- Housing for the strain wave gear that twists a robot's upper arm. It holds the output bearing at one end and the gear's toothed ring at the other.
- Datum: the underside of the bearing cover, z = 0; the drive lies below.
- Bearing: outer ring 55 across and 10 long. The cover takes its upper 2 mm and has holes for six M3 screws on 61.5. The ring must be clamped without play.
- Toothed ring: 50 across, seated at z = -29, with a spigot of 38 × 2 and six M3 screws on 44.
- The flexible cup inside is 35.3 across.
- Motor can: a tube of 50.05 inside and 54 outside. It slips on from below by 8 mm and has six radial M3 screws. Retaining compound takes the play out of this lap and seals it.
- Loads: 36 N m of torque, and about 27 N m of bending from a stretched arm with 4 kg.
- Outdoors; 100 a year.

The bearing is wider than the gear behind it, so this is a turned body with two diameters. I use 7075 and bore both seats on one axis.

The bearing's seat is 7.75 deep, and its mouth stops 0.25 short of the cover. The cover's screws therefore press on the ring before the two faces can meet. Stopping 0.1 short would do at nominal sizes, but ordinary tolerances could leave the ring loose: it may be 0.12 narrow, and with each of the two depths 0.05 too deep it would have 0.12 of play. I hold the seat to ±0.05 and ask the cover's designer to hold its 2 mm recess to the same. At least 0.03 of squeeze then remains.

Those screws need metal outside a 55 mm bore. A rim of 68 leaves 1.75 mm on each side of the thread. It runs down to z = -11 and then tapers to 54 at z = -19, so only the bearing's end is thick.

Behind the bearing a 38 mm bore clears the flexible cup by 1.35 mm all round and centres the toothed ring's spigot at the far end. The wall there, 6 to 8 mm, gives room for the six gear screws. Over the last 8 mm the outside steps down to 50, so the can slides on and ends flush at 54, with its screws going in from the side.

The model, in FreeCAD:

```python
"""Arm gear housing."""

import math
import FreeCAD as App
import Part
from FreeCAD import Vector

LEAD_IN = 0.4
PILOT_HEIGHT = 2
WIDE_BEARING = (30, 55, 10)  # static rating 8.36 kN
RING_NIP, WIDE_RIM = 0.25, (68, 11, 19)  # housing and cover together are this much shallower than the outer ring; the rim round the wide bearing: across, long, long with its taper
CAN_LAP = 8
SPLINE_SCREWS = 6
CUP_SPACER = 2.5
Z = Vector(0, 0, 1)

# arm yaw: its rim stands out of the arm under the shoulder
spline, spigot, pcd, can_screws = 50, 38, 44, 6
bearing, mount = WIDE_BEARING, (61.5, 3)
mount_screws = 6
cup = 18.5
ledge = PILOT_HEIGHT - bearing[2]
cup_z = ledge - CUP_SPACER
od, seat = spline + 4, cup_z - cup  # seat is the face that the circular spline lies on


def polar(radius, angle):
    return radius * math.cos(math.radians(angle)), radius * math.sin(math.radians(angle))


def circle_of(z, diameter, count, start=0, normal=Z):
    """Places on a flat face, each a point and the face's normal."""
    return [(Vector(*polar(diameter / 2, start + 360 * k / count), z), normal) for k in range(count)]


def round_about(diameter, z, count):
    """Places on a cylinder, facing outward."""
    angles = [180 + 360 * k / count for k in range(count)]
    return [(Vector(*polar(diameter / 2, a), z), Vector(*polar(1, a), 0)) for a in angles]


def turned(*corners):
    """Revolves a half section about z. A corner is (diameter, z) or (diameter, z, chamfer)."""
    points, section = [Vector(c[0] / 2, 0, c[1]) for c in corners], []
    for k, (corner, p) in enumerate(zip(corners, points)):
        beside = points[k - 1], points[(k + 1) % len(points)]
        section += [p + (q - p).normalize() * corner[2] for q in beside] if len(corner) > 2 else [p]
    half = Part.Face(Part.makePolygon(section + section[:1]))
    return half.revolve(Vector(0, 0, 0), Z, 360)


def holes(spots, diameter, depth):
    return [Part.makeCylinder(diameter / 2, depth, point, normal * -1) for point, normal in spots]


race, lap, (rim, long, taper) = bearing[1], seat + CAN_LAP, WIDE_RIM
housing = turned((race, -RING_NIP, LEAD_IN), (rim, -RING_NIP, LEAD_IN), (rim, -long), (od, -taper),
                 (od, lap), (spline, lap), (spline, seat, LEAD_IN), (spigot, seat, 0.3),
                 (spigot, ledge - 1.5), (race - 5, ledge - 1.5), (race - 5, ledge), (race, ledge))
drills = holes(circle_of(seat, pcd, SPLINE_SCREWS, 30, Vector(0, 0, -1)), 3, 7.5)
drills += holes(round_about(spline, seat + CAN_LAP / 2, can_screws), 3, 9)
drills += holes(circle_of(0, mount[0], mount_screws), 3, 7)

result = housing.cut(drills)
Part.show(result)
```
